- Foothold by which the driver climbs onto a ride-on floor scrubber. One on each side, 600 a year.
- Datum: the line where the underside of the steel floor meets the inner face of the steel side wall.
- The wall has an opening for the shoe, 160 mm wide and 150 high. Its lower edge is 203 mm below the datum.
- A frame rail runs 155 mm inboard of the wall, just under the floor.
- Load: a 100 kg driver on one foot.
- Shoes are wet and soapy. Water must not stand on it, and toes must not reach the machinery behind.

The shoe needs a tread level with the opening's lower edge and something behind it to stop the toes. One 3 mm steel sheet, laser-cut and bent once, gives both: the back hangs from the floor and the tread runs out to the wall, so the load is carried at both edges. It is welded in and powder-coated with the frame.

The tread is 125 mm deep, which leaves 30 mm to the rail, and as wide as the opening, 160 mm. Nine 20 mm holes let water out. They lie flush in smooth, powder-coated sheet and alone would give a soapy sole little grip. Four strips of self-adhesive grit tape for wet areas, 20 x 100 mm, are therefore stuck on after coating: they run from the wall inwards, in the 25 mm lanes between the holes and beside them, and leave every hole open. The tape wears, and is replaced when its grit is gone. The weakest section runs through three holes and leaves 100 mm of metal. With 1,000 N spread over the 122 mm span, the stress is 1,000 x 122 / 8 / 150 = 102 MPa, well within S235. The inside bend radius is 4 mm.

The model, in FreeCAD:

```python
"""Step. Tread behind the bumper's window; its back hangs from the floor and stops the toes. The origin is where floor and bumper meet."""

import math

import FreeCAD as App
import Part
from FreeCAD import Vector

SKIRT_T = 3
UPPER_TOP = 466
BUMPER_Z = 210
SIDE_WINDOW = (160, 150, 12)
TREAD_DEPTH = 125


def rod(d, z0, z1, at=((0, 0),)):
    return [Part.makeCylinder(d / 2, z1 - z0, Vector(x, y, z0)) for x, y in at]


def bent(back, low, front, y, t, r):
    """Section of a bent sheet, down the back from z = 0 and along the bottom to the front; r is the inside radius."""
    outer = r + t
    cx, cz = back + outer, low + outer

    def on_bend(radius):
        return Vector(cx - radius * math.sqrt(0.5), y, cz - radius * math.sqrt(0.5))

    a = Vector(back, y, 0)
    b = Vector(back, y, cz)
    c = Vector(cx, y, low)
    d = Vector(front, y, low)
    e = Vector(front, y, low + t)
    f = Vector(cx, y, low + t)
    g = Vector(back + t, y, cz)
    h = Vector(back + t, y, 0)
    edges = [
        Part.LineSegment(a, b).toShape(),
        Part.Arc(b, on_bend(outer), c).toShape(),
        Part.LineSegment(c, d).toShape(),
        Part.LineSegment(d, e).toShape(),
        Part.LineSegment(e, f).toShape(),
        Part.Arc(f, on_bend(r), g).toShape(),
        Part.LineSegment(g, h).toShape(),
        Part.LineSegment(h, a).toShape(),
    ]
    return Part.Face(Part.Wire(edges))


low = (BUMPER_Z - UPPER_TOP - SIDE_WINDOW[1]) / 2 - SKIRT_T
step = bent(-TREAD_DEPTH, low, 0, -SIDE_WINDOW[0] / 2, SKIRT_T, 4).extrude(Vector(0, SIDE_WINDOW[0], 0))
step = step.cut(rod(20, low, low + SKIRT_T, [(x - TREAD_DEPTH / 2, y) for x in (-32, 0, 32) for y in (-45, 0, 45)]))  # to drain; grit tape in the lanes beside them, not drawn, gives the grip

result = step
Part.show(result)
```
